On a quad's shock absorber, the spring seat is a collar that the owner turns to raise the spring. It rests on two opposite supports fixed to the damper tube; this is one support. The datum is its highest point, where the collar bears.

- Tube: 32 mm outside, steel, bare for 45 mm below the datum.
- Collar: 32.6 mm bore, 2 mm wall. Its lower edge has hollows of 4.2 mm radius with 45° flanks, 30° apart. The support must seat in each and let the collar ride over to the next.
- It must not stand out beyond the collar's 36.6 mm outside.
- Load: 1,115 N downward along the tube in a hard landing, half of the spring's 2,230 N.
- Mud and spray; it is plated together with the tube.
- 400,000 a year.

The collar needs a round, hard-wearing end to climb over, and the tube needs a joint that does not pierce it. I stamp an oblong from 1.5 mm S355 strip, 17.5 × 8 mm, and curve it to the tube. Its 4 mm end radius seats in the 4.2 mm hollows. Both ends are alike, so it can be loaded either way up.

It is projection welded. Two pips, 10 mm apart, are pressed through from the outside, which leaves dimples 2.5 mm across and 0.5 mm deep. In welding they melt down to nuggets 6 mm across, and the lug ends up 0.15 mm off the tube. The shear is 1,115 / (2 × 28.3) = 20 MPa.

The outer face then lies 17.65 mm from the tube's axis. The collar's wall starts at 16.3 mm, so it bears on 1.35 mm of the lug, and nothing stands out beyond it.

CAD program (CadQuery, mm):

```python
"""Cam lug. The origin is on the tube's surface, at the middle of the lug's length; +y points up the tube, and the brief's datum is at y = 8.75."""

import cadquery as cq

TUBE_D = 32
LUG_L = 17.5
LUG_W = 8
LUG_T = 1.5
DIMPLE_D, DIMPLE_DEPTH, DIMPLE_PITCH = 2.5, 0.5, 10  # left by the pips that raise each lug's two weld projections
NUGGET_D, NUGGET_H = 6, 0.15  # the projections as welded down


def round_tube(gap):
    """A cylinder that stands gap off the tube, as a lug sees it: the axis runs along y, half a diameter below."""
    return cq.Workplane("XZ", origin=(0, 0, -TUBE_D / 2)).circle(TUBE_D / 2 + gap).extrude(LUG_L, both=True)


def lug_plate():
    return (
        cq.Workplane("XY")
        .slot2D(LUG_L, LUG_W, 90)
        .extrude(2 * LUG_T, both=True)
        .intersect(round_tube(NUGGET_H + LUG_T).cut(round_tube(NUGGET_H)))
    )


nuggets = (
    cq.Workplane("XY")
    .rarray(1, DIMPLE_PITCH, 1, 2)
    .circle(NUGGET_D / 2)
    .extrude(LUG_T / 2, both=True)
)
dimples = (
    cq.Workplane("XY", origin=(0, 0, NUGGET_H + LUG_T - DIMPLE_DEPTH))
    .rarray(1, DIMPLE_PITCH, 1, 2)
    .eachpoint(cq.Solid.makeCone(DIMPLE_D / 2 - DIMPLE_DEPTH, DIMPLE_D / 2, DIMPLE_DEPTH))
)

result = lug_plate().union(nuggets).cut(round_tube(0)).cut(dimples)
```
